A hand lever draws a drive tray into its server bay against 60 N, backs it out at least 5 mm, and then serves as its handle. With the pivot as datum (y toward the bay's wall, z inward), it turns on a 3 mm pin between cheeks 11.5 apart; the wall stands at y 9.5, with a land from z −0.5 to 2.5 and then a slot 9 wide that ends at z 9.5; a catch, its edge at y −41.9 and its back at z −4.8, holds the lever shut and can be pushed aside; and a coil spring, 4.7 across and 4 long, sits round the pin and pushes the lever open with a leg that reaches y −13.5. Open, the lever rests on the cheeks' front edges, which slope there at 55°, 4.8 from the pivot, and on a beam whose face stands at y −4, from z 6.5 to 13.7. It swings 55°, takes 30 N at its tip, may not stand forward of z −6.8 when shut, must let cooling air through its face, and is needed 200,000 times a year in UL 94 V-0 plastic.

The lever works as cam, spring seat and handle, so it is moulded, in PC V0 for toughness.

Hook and heel straddle the land. Shut, the hook's face bears at z 2.5, and the lever's tip is 41.5 from the pivot, so the hand's force grows by 41.5 / 9.5 = 4.4. The hook's back is an arc of 13.3 about the pivot: it swings freely and stops 0.2 from the slot's end. The heel's face is set to lie square on the land at 55°, with the tray 5.5 out.

A 2 mm front plate with two deep flanges makes a channel. At 30 N it sees about 22 MPa, a third of yield. Five vents, 8.2 × 6, open the plate between the flanges.

The tongue reaches 1.2 behind the catch, and its ramp pushes the catch aside on closing. The cam is hollow round the spring and behind the hook, which keeps its walls near 1.8, though the knuckles at the pin stay about 3.1 thick beside flanges of 1.35 and may sink; a cradle holds the coil in line with the bore.

CAD program (FreeCAD, mm):

```python
"""Lever. Cam lever. Hook and heel straddle the land of the bay's wall; the tongue lies behind the catch.
The origin is the pivot; LAND_Z, BOSS_Z and PIVOT_Z count from the tray's front face."""

from math import cos, radians, sin, tan

import FreeCAD as App
import Part
from FreeCAD import Vector

PLAY = 0.1
DRAFT = 0.5
LAND_Z = (6.3, 9.3)
BOSS_Z = 20.5
PIVOT_Z = 6.8
OPEN = 55
PLATE, PAD_HALF, PAD_Y = 2, 7.4, (-4, 7)
PLATE_TOP = PLATE - PIVOT_Z
LEVER_HALF, FLANGE_IN, KNUCKLE_IN, KNUCKLE_R = 5.55, 4.2, 2.4, 3.8
TIP_Y, LATCH_REACH, LATCH_TOP = -41.5, 1.6, -1
EJECT, HEEL_Y, THROAT_Y, HOOK_Z, HOOK_R = 5.5, 10.4, 8.2, LAND_Z[1] - PIVOT_Z, 13.3
CAM_WALL, CRADLE_HALF, CRADLE_TOP, BORE_LEAD = 1.8, (0.8, 3.4), -0.8, 0.3
STOP_Y = -4
STOP_Z = (0.5, HOOK_R)
VENTS, VENT_PITCH, VENT_L, VENT_Y = 5, 7.1, 6, -22.2
BAR_Y = VENT_Y + (VENTS / 2 - 1) * VENT_PITCH  # the last bar between the vents carries the spring's leg
PIN_D = 3
RIB = 1.5
TORSION_WIRE = 0.5
TORSION_R = 2.1

ORIGIN, X_AXIS, Z_AXIS = Vector(0, 0, 0), Vector(1, 0, 0), Vector(0, 0, 1)


def both(half, centre=0):
    return centre - half, centre + half


def lean(height, angle=DRAFT):
    return height * tan(radians(angle))


def turned(u, v, angle):
    c, s = cos(radians(angle)), sin(radians(angle))
    return u * c - v * s, u * s + v * c


def span(u, v):
    """The corners of the rectangle between two pairs of limits."""
    return [(u[0], v[0]), (u[1], v[0]), (u[1], v[1]), (u[0], v[1])]


def prism(corners, half):
    """Extrudes a side profile to half either side; a corner's third number is its radius."""
    points = [Vector(-half, c[0], c[1]) for c in corners]
    body = Part.Face(Part.makePolygon(points + points[:1])).extrude(Vector(2 * half, 0, 0))
    for u, v, *radius in corners:
        if radius:
            corner = Vector(0, u, v)
            edge = min(body.Edges, key=lambda e: e.CenterOfMass.distanceToPoint(corner))
            body = body.makeFillet(radius[0], [edge])
    return body


def rod(radius, half):
    """A cylinder on the pivot's axis."""
    return Part.makeCylinder(radius, 2 * half, Vector(-half, 0, 0), X_AXIS)


def frustum(u, v, rise):
    """A centred block that stands on z = 0; u and v are its half widths at the foot and at the top."""
    wedge = Part.makeWedge(-u[0], 0, -v[0], -v[1], -u[1], u[0], rise, v[0], v[1], u[1])
    wedge.rotate(ORIGIN, X_AXIS, 90)
    return wedge


def block(x, y, z, height, draft=DRAFT, radius=0):
    """A block between two pairs of limits at z, which narrows with the draft; a negative height goes down."""
    u, v, rise = (x[1] - x[0]) / 2, (y[1] - y[0]) / 2, abs(height)
    slope = lean(rise, draft)
    if radius:
        # two crossed blocks with a quarter of a cone in each corner
        i, j = u - radius, v - radius
        parts = [frustum((u, u - slope), (j, j), rise)]
        for k, (corner_x, corner_y) in enumerate(span(both(i), both(j))):
            corner = Part.makeCone(radius, radius - slope, rise, ORIGIN, Z_AXIS, 90)
            corner.rotate(ORIGIN, Z_AXIS, 180 + 90 * k)
            corner.translate(Vector(corner_x, corner_y, 0))
            parts.append(corner)
        body = frustum((i, i), (v, v - slope), rise).multiFuse(parts).removeSplitter()
    else:
        body = frustum((u, u - slope), (v, v - slope), rise)
    if height < 0:
        body.rotate(ORIGIN, X_AXIS, 180)
    body.translate(Vector(sum(x) / 2, sum(y) / 2, z))
    return body


def lever_walls(profile, inner, outer):
    """Drafted walls of the lever with this side profile, from inner to outer either side; one block if inner is 0."""
    x = (inner, outer) if inner else both(outer)
    walls = block(x, (TIP_Y - 1, HOOK_R + 2), PLATE_TOP, BOSS_Z - PLATE).common(prism(profile, outer))
    return walls.fuse(walls.mirror(ORIGIN, X_AXIS)) if inner else walls


def heel_z(y):
    """The heel's face, which lies square to the bay's wall when the lever is open."""
    return (LAND_Z[0] + EJECT - PIVOT_Z - y * sin(radians(OPEN))) / cos(radians(OPEN))


back, beyond = [(PAD_Y[1], PLATE_TOP), (2.2, KNUCKLE_R, 3.5)], HOOK_R + 1
low, high = [turned(STOP_Y - lean(BOSS_Z - PIVOT_Z - z), z, -OPEN) for z in STOP_Z]

# front plate, with the stop pad, the heel and the vents
lever = (
    block(both(LEVER_HALF), (TIP_Y, PAD_Y[1]), PLATE_TOP, -PLATE, 2)
    .fuse(block(both(PAD_HALF), PAD_Y, PLATE_TOP, -PLATE, 2, 0.4))
    .fuse(block(both(FLANGE_IN), (0, HEEL_Y), PLATE_TOP, -PLATE, 2, 0.5))
    .removeSplitter()
)
flare = lean(PLATE, 2)
for i in range(VENTS):
    vent_y = VENT_Y + (i - (VENTS - 1) / 2) * VENT_PITCH
    lever = lever.cut(
        block(
            both(FLANGE_IN - 0.1 + flare),
            both(VENT_L / 2 + flare, vent_y),
            PLATE_TOP - PLATE,
            PLATE,
            2,
            0.6 + flare,
        )
    )

# flanges and knuckles
lever = lever.fuse(
    lever_walls(
        [(TIP_Y, PLATE_TOP), *back, (TIP_Y + 2.5, KNUCKLE_R, 0.5), (TIP_Y, LATCH_TOP)], FLANGE_IN, LEVER_HALF
    )
).removeSplitter()
lever = lever.fuse(
    lever_walls([(PAD_Y[0] - 0.5, PLATE_TOP), *back, (PAD_Y[0], KNUCKLE_R, 2)], KNUCKLE_IN, LEVER_HALF)
).removeSplitter()

# the cam, with the hook's round back and the throat between heel and hook
lever = lever.fuse(
    lever_walls([(low[0], PLATE_TOP), (beyond, PLATE_TOP), (beyond, high[1]), high, low], 0, FLANGE_IN)
).removeSplitter()
lever = lever.cut(prism(span((0, beyond), (HOOK_Z, beyond)), LEVER_HALF).cut(rod(HOOK_R, LEVER_HALF)))
under = heel_z(HEEL_Y + 0.3)
lever = lever.cut(
    prism(
        [
            (HEEL_Y + 0.3, under),
            (THROAT_Y, heel_z(THROAT_Y), 1),
            (THROAT_Y, HOOK_Z, 1),
            (beyond, HOOK_Z),
            (beyond, under),
        ],
        LEVER_HALF,
    )
).removeSplitter()
across = [e for e in lever.Edges if isinstance(e.Curve, Part.Line) and abs(e.Curve.Direction.x) > 0.999999]
hook_edges = [max(across, key=lambda e: e.CenterOfMass.y), max(across, key=lambda e: e.CenterOfMass.z)]
lever = lever.makeFillet(0.3, hook_edges)

# it is hollow round the spring and behind the hook
depth = BOSS_Z - PLATE
for floor, ends in ((PLATE_TOP, (PAD_Y[0], THROAT_Y - CAM_WALL)), (HOOK_Z + CAM_WALL, (0, beyond))):
    lever = lever.cut(
        block(
            both(KNUCKLE_IN + lean(floor - PLATE_TOP) + lean(depth)),
            (ends[0] - lean(depth), ends[1] + lean(depth)),
            floor + depth,
            -depth,
        )
    ).removeSplitter()

# a cradle holds the coil in line with the bore
cradle = block(both(CRADLE_HALF[0]), both(CRADLE_HALF[1]), PLATE_TOP, CRADLE_TOP - PLATE_TOP, 1)
lever = lever.fuse(cradle.cut(rod(TORSION_R + TORSION_WIRE / 2 + 0.15, CRADLE_HALF[0])))

# the tongue with its ramp, and the bar that the spring's leg presses
nose = TIP_Y - LATCH_REACH
lever = lever.fuse(
    prism(
        [
            (nose, PLATE_TOP),
            (TIP_Y + RIB + 0.2, PLATE_TOP),
            (TIP_Y + RIB, LATCH_TOP),
            (TIP_Y, LATCH_TOP),
            (nose, PLATE_TOP + 0.6, 0.5),
        ],
        LEVER_HALF - 0.3,
    )
)
lever = lever.fuse(
    prism(
        span(both((VENT_PITCH - VENT_L) / 2, BAR_Y), (PLATE_TOP, -TORSION_R - TORSION_WIRE / 2)),
        LEVER_HALF - 0.3,
    )
).removeSplitter()

# the pin's bore, with a lead at either end
bore_r = PIN_D / 2 + PLAY
bore = Part.Face(
    Part.makePolygon(
        [
            Vector(-LEVER_HALF, 0, 0),
            Vector(-LEVER_HALF, bore_r + BORE_LEAD, 0),
            Vector(-LEVER_HALF + BORE_LEAD, bore_r, 0),
            Vector(LEVER_HALF - BORE_LEAD, bore_r, 0),
            Vector(LEVER_HALF, bore_r + BORE_LEAD, 0),
            Vector(LEVER_HALF, 0, 0),
            Vector(-LEVER_HALF, 0, 0),
        ]
    )
).revolve(ORIGIN, X_AXIS, 360)
lever = lever.cut(bore).removeSplitter()

result = lever
Part.show(result)
```
